Two fingers grip suspect objects at the end of a robot's arm. You design the middle piece of one, between its solid root and its rubber tip. Datum is the wrist's axis; the hand's centre line runs straight out from it.

The root is of 304 stainless and points 27° away from the centre line. It ends 108 mm out along its own axis, with a Ø11 mm face and a spigot Ø6.04 mm, 8 mm long. The tip must run parallel to the centre line, 59 mm off it. It is a rubber cap, 56 mm long, on a hardened Ø6 mm pin that is bonded in and needs 16 mm of hold in your part.

Worst case, the lower finger takes 80 N of payload and 130 N of grip together, square to the centre line at the middle of the cap. It works outdoors and gets scrubbed with decontaminants. Both fingers are equal: 40 a year.

Root and pin both want a bore near 6 mm, so a tube does the job with no machining at its ends. I take 304 stainless, because paint wouldn't last on a finger. It is Ø11 mm to run on flush from the root, with a 6.2 mm bore for spigot and pin.

The offset of 59 mm puts the knee 130 mm from the wrist. There the tube bends by 27° on a radius of 22 mm, twice its diameter, which such a thick wall takes without flattening. Beyond the knee it goes on for 20 mm, of which 14.7 mm are straight. The pin's last 1.3 mm lie in the start of the bend, where the bore's 0.2 mm of play lets them in.

The highest stress is where the tube meets its root. There 210 N act with a lever of 68 mm, or 14 N·m. With a section modulus of 117 mm³ that is 121 MPa, against about 205 MPa at which soft 304 yields. That matters, as the tube is welded there.

The model, in FreeCAD:

```python
"""Finger. A tube that starts at its root and bends toward +y at the knee.

The wrist's axis is z; x runs out along the root's axis, 27 degrees off the hand's centre line."""

import math
import FreeCAD as App
import Part
from FreeCAD import Vector

d = 11
bore = 6.2
knee = Vector(130, 0, 0)
spread = 27
straight = 20
root = 108


def polar(r, angle):
    return Vector(r * math.cos(math.radians(angle)), r * math.sin(math.radians(angle)), 0)


radius = 2 * d
setback = radius * math.tan(math.radians(spread / 2))  # from the knee to each end of the bend
bend_start = knee - Vector(setback, 0, 0)
bend_end = knee + polar(setback, spread)
bend_centre = bend_start + Vector(0, radius, 0)


def bent_rod(r):
    first = Part.makeCylinder(r, bend_start.x - root, Vector(root, 0, 0), Vector(1, 0, 0))
    section = Part.Face(Part.Wire(Part.makeCircle(r, bend_start, Vector(1, 0, 0))))
    bend = section.revolve(bend_centre, Vector(0, 0, 1), spread)
    last = Part.makeCylinder(r, straight - setback, bend_end, polar(1, spread))
    return first.fuse(bend).fuse(last).removeSplitter()


tube = bent_rod(d / 2).cut(bent_rod(bore / 2))

result = tube
Part.show(result)
```
